- Carries a removable hatch cover in the deck of a transfer vehicle.
- Datum: the hatch's middle and the deck's underside.
- The deck is 10 thick, with an opening 530 across by 495 lengthwise, corner radius 30.
- The cover is 527 × 492 × 10 and must lie flush with the deck. Four countersunk M8 × 20 screws hold it, at ±240 across and ±222.5 lengthwise.
- For service a gearmotor rises straight through. Seen from above it reaches 170 inboard, 246 outboard and 160 either way lengthwise.
- A person, about 1 kN, may stand at the cover's edge.
- Needed: 24 a year.

A cover as thick as the deck lies flush if it rests on a ring under the deck. The ring is 560 × 525 mm outside, which gives 15 mm for the weld under the deck. Its opening is 500 × 465, leaving a 15 mm lip inside and just under 4 mm beside the gearmotor.

With square corners the screws would fall inside that opening, since 240 is less than 250 and 222.5 less than 232.5. So the opening's corners are cut off by 50 mm, and each M8 hole keeps 17 mm of metal toward the opening.

At 8 mm thick the thread is one diameter long. The ring hangs from the weld round its outside, 30 mm from the lip's edge, so a person's 1 kN on 100 mm of that edge gives about 28 MPa, far below the 355 MPa at which S355 yields. It is laser-cut from S355, welded under the deck, then drilled and tapped.

CAD program (OpenSCAD, mm):

```openscad
// Deck hatch frame.

$fn = 96;

DECK_HATCH = [530, 495];  // width, length
HATCH_R = 30;
HATCH_SCREW_IN = 25;
HATCH_FRAME_T = 8;
HATCH_LAP = 15;
SIDES = [1, -1];

module grid(width, height) {
    for (i = SIDES, j = SIDES)
        translate([i * width / 2, j * height / 2])
            children();
}

module rectangle_rounded(width, length, r) {
    offset(r = r)
        square([width - 2 * r, length - 2 * r], center = true);
}

module rectangle_chamfered(width, length, c) {
    hull() {
        square([width - 2 * c, length], center = true);
        square([width, length - 2 * c], center = true);
    }
}

module hatch_screws(hatch) {
    grid(hatch[0] - 2 * HATCH_SCREW_IN, hatch[1] - 2 * HATCH_SCREW_IN)
        circle(d = 8);
}

module hatch_frame(hatch) {
    width = hatch[0];
    length = hatch[1];
    translate([0, 0, -HATCH_FRAME_T])
        linear_extrude(height = HATCH_FRAME_T)
            difference() {
                rectangle_rounded(width + 2 * HATCH_LAP, length + 2 * HATCH_LAP, HATCH_R);
                rectangle_chamfered(width - 2 * HATCH_LAP, length - 2 * HATCH_LAP, 50);
                hatch_screws(hatch);
            }
}

hatch_frame(DECK_HATCH);
```
